- A small ring for a visible joint in a prosthetic shin. It fills the open step under an alignment coupling, where trouser cloth and grit would catch.
- Datum: top face of the metal ring below, z = 0. That ring is 43 mm across, and a 1 mm chamfer round its upper edge leaves the face 41 mm across.
- Inside: a steel shoulder, 34.0 mm diameter, standing from z = 0 to 6.1.
- Above: the coupling's lower edge. At its full 7° tilt it dips to z = 4.4 at a radius of 19.9 mm, and it must stay free to tilt that far.
- It carries no load, must not rattle, and has to stay on in rain between −10 and 60 °C.
- Quantity: 800 a year.

Nothing loads this ring, so it should be light, quiet and simple to fit. Black acetal turns cleanly from bar, does not rust, and is springy enough to hold by itself.

The bore is 33.6 mm, 0.4 mm under the steel shoulder, so the ring presses on without glue. A 0.4 mm chamfer at the lower end leads it over the edge. From 20 to 60 °C acetal grows about 0.14 mm more than the steel. A light press of 0.09 mm would therefore come loose at about 46 °C and have 0.05 mm of play at 60 °C; the coupling above would still keep the ring on, but it would rattle. The 0.4 mm stretches the ring by 1.2%, which acetal bears, and even if creep takes half of that grip, 0.06 mm is left at 60 °C. At a friction of 0.2 it takes about 500 N to push the ring home, so it goes on under a hand press, through a sleeve that clears the shoulder, before the coupling is fitted.

It is 4.3 mm high, just under the lowest point of the tilted coupling. That alone would leave only 0.1 mm, so the upper outer edge is rounded to 1.5 mm, which drops the surface away just where the coupling comes down.

The outside is turned to 40.6 mm, and the press fit stretches it to 41 mm. There it ends where the chamfer of the metal ring below begins, 1 mm inside that ring's side, so the two read as separate steps and a small error in centring does not show.

CAD program (FreeCAD, mm):

```python
"""Trim ring."""

import FreeCAD as App
import Part
from FreeCAD import Vector

LEAD = 0.4  # chamfer at the mouth of a seat
DOME_D = 34
TRIM_D = 40.6  # 41 once the ring is pressed on

TRIM_H, TRIM_BORE = 4.3, DOME_D - 0.4  # still grips at 60 C, where acetal has outgrown the steel by 0.14

ring = Part.makeCylinder(TRIM_D / 2, TRIM_H)
top_edge = [e for e in ring.Edges if abs(e.CenterOfMass.z - TRIM_H) < 1e-6]
ring = ring.makeFillet(1.5, top_edge)

bore = Part.makeCylinder(TRIM_BORE / 2, TRIM_H + 2, Vector(0, 0, -1))
mouth = Part.makeCone(TRIM_BORE / 2 + LEAD, TRIM_BORE / 2, LEAD)
ring = ring.cut(bore).cut(mouth)

result = ring
Part.show(result)
```
